Carries the end stops of an air cylinder across its tube. Datum: y from the tube's middle, z from its floor.

- Tube: 62 mm wide, flat at z 26 out to y ±9.5, then falling at 11°. A loose dust band lies on the flat and must not be touched.
- Stops, along the stroke at z 29.7: a shock absorber with M10 x 1 thread (6g) at y 24.5, and an M6 bolt at y -24.5, which has its own lock nut.
- The absorber must lock at any setting.
- Below each end, a clamp block hooks into the tube. Two M4 screws for each come down at y ±38.5, 10 mm apart, and the blocks reach up to z 21.9.
- Load along the stroke: 908 N at the absorber or 393 N at the bolt, toward the end cover behind.
- Room: 19.5 mm along the stroke, z up to 37 (the top of the moving table, whose load may overhang and pass above), y ±50.
- 3,000 a year.

Locking the absorber without another part decides the shape. A 0.8 mm slit runs from its thread out to the bridge's end, and the two clamp screws there draw it shut. The thread is tapped to 4H, so there is little play to take up before it grips. The price is that freeing the absorber also loosens that side's clamp.

The bridge is 19 mm thick, almost all the room there is, which gives both threads a long hold. Its top is at z 36.5 and leaves 36.5 - 29.7 - 5 = 1.8 mm over the absorber's thread, thin enough to bend as the slit closes.

Underneath, it rests on the slopes only from y 21 outwards, so it centres itself, and it clears the flat by 0.6 mm. The ends reach y ±44, and the screw heads are sunk. Two shallow grooves cross the top.

It is milled from 6061-T6 flat bar and anodised.

CAD program (build123d, mm):

```python
"""Stop bridge. The two screws on the absorber's side, at y 38.5, also draw the slit shut. It takes up the thread's play and grips the absorber before its ends meet; these then take the further pull, and spare the walls round the thread."""

from math import hypot, radians, tan
from build123d import *

M6 = (6, 1)
M10_FINE = (10, 1)
M4_CLEAR = 4.5
M4_SINK = (8, 4.3)
MOUTH = 0.2  # chamfer on a tapped or reamed hole
EDGE = 0.4  # chamfer on the top edge of each end
TUBE_H = 26
CROWN, ROOF = 9.5, 11  # half width of the flat crown; slope beside it
STOP_Y, STOP_Z = 24.5, 29.7  # the lines of stop bolts and absorbers
BRIDGE_T, BRIDGE_W, BRIDGE_H, BRIDGE_Z, BRIDGE_RELIEF = 19, 88, 36.5, 22, (17, 21, 0.6)
FLUTE_Y, FLUTE_W, FLUTE_DEPTH, FLUTE_R = 16, 8, 0.4, 1  # two shallow grooves across its top
SLIT_W, SLIT_Z = 0.8, 29
BRIDGE_SCREW_PITCH = 10
BRIDGE_SCREW_Y = 38.5
SIDES = (1, -1)


def roof(y):
    """Height of the tube's top at y."""
    return TUBE_H - max(abs(y) - CROWN, 0) * tan(radians(ROOF))


def mirrored(half):
    """A closed outline from its right half, given from the bottom upward."""
    return [*half, *[(-y, z) for y, z in reversed(half) if y]]


def corners(sketch, *points):
    """The corners of a symmetric sketch at these points and their mirror images."""
    return [v for v in sketch.vertices() if any(hypot(abs(v.X) - y, v.Y - z) < 0.01 for y, z in points)]


def across(x, z=0):
    """The plane square to the stroke at x."""
    return Plane.YZ.offset(x).shift_origin((x, 0, z))


def facing(point, way):
    return Plane(origin=point, z_dir=way)


def bridge_section():
    """It sits on the outer part of both slopes, and clears the crown and the band."""
    side, (relief_y, seat_y, relief) = BRIDGE_W / 2, BRIDGE_RELIEF
    eaves = CROWN + (TUBE_H - BRIDGE_Z) / tan(radians(ROOF))
    under = [(CROWN, TUBE_H + relief), (relief_y, roof(relief_y) + relief), (seat_y, roof(seat_y)), (eaves, BRIDGE_Z), (side, BRIDGE_Z)]
    with BuildSketch() as section:
        Polygon(*mirrored([*under, (side, BRIDGE_H)]), align=None)
        chamfer(corners(section, (side, BRIDGE_H)), EDGE)
    return section.sketch


BRIDGE_SCREWS = [(a * BRIDGE_SCREW_PITCH / 2, b * BRIDGE_SCREW_Y) for b in SIDES for a in SIDES]

with BuildPart() as bridge:
    extrude(Plane.YZ * bridge_section(), BRIDGE_T / 2, dir=(1, 0, 0), both=True)
    for s in SIDES:
        for y, (d, _) in ((STOP_Y, M10_FINE), (-STOP_Y, M6)):
            with Locations(facing((s * BRIDGE_T / 2, y, STOP_Z), (s, 0, 0))):
                CounterSinkHole(d / 2, d / 2 + MOUTH, BRIDGE_T, 90)
    with BuildSketch(across(0, BRIDGE_H - FLUTE_DEPTH)):
        with Locations(*[(s * FLUTE_Y, 0) for s in SIDES]):
            RectangleRounded(FLUTE_W, FLUTE_W, FLUTE_R, align=(Align.CENTER, Align.MIN))
    extrude(amount=BRIDGE_T / 2, both=True, mode=Mode.SUBTRACT)
    with Locations((0, STOP_Y, SLIT_Z)):
        Box(BRIDGE_T, BRIDGE_W / 2 - STOP_Y, SLIT_W, align=(Align.CENTER, Align.MIN, Align.CENTER), mode=Mode.SUBTRACT)
    with Locations(*[(x, y, BRIDGE_H) for x, y in BRIDGE_SCREWS]):
        CounterBoreHole(M4_CLEAR / 2, M4_SINK[0] / 2, M4_SINK[1], BRIDGE_H - BRIDGE_Z)

result = bridge.part
```
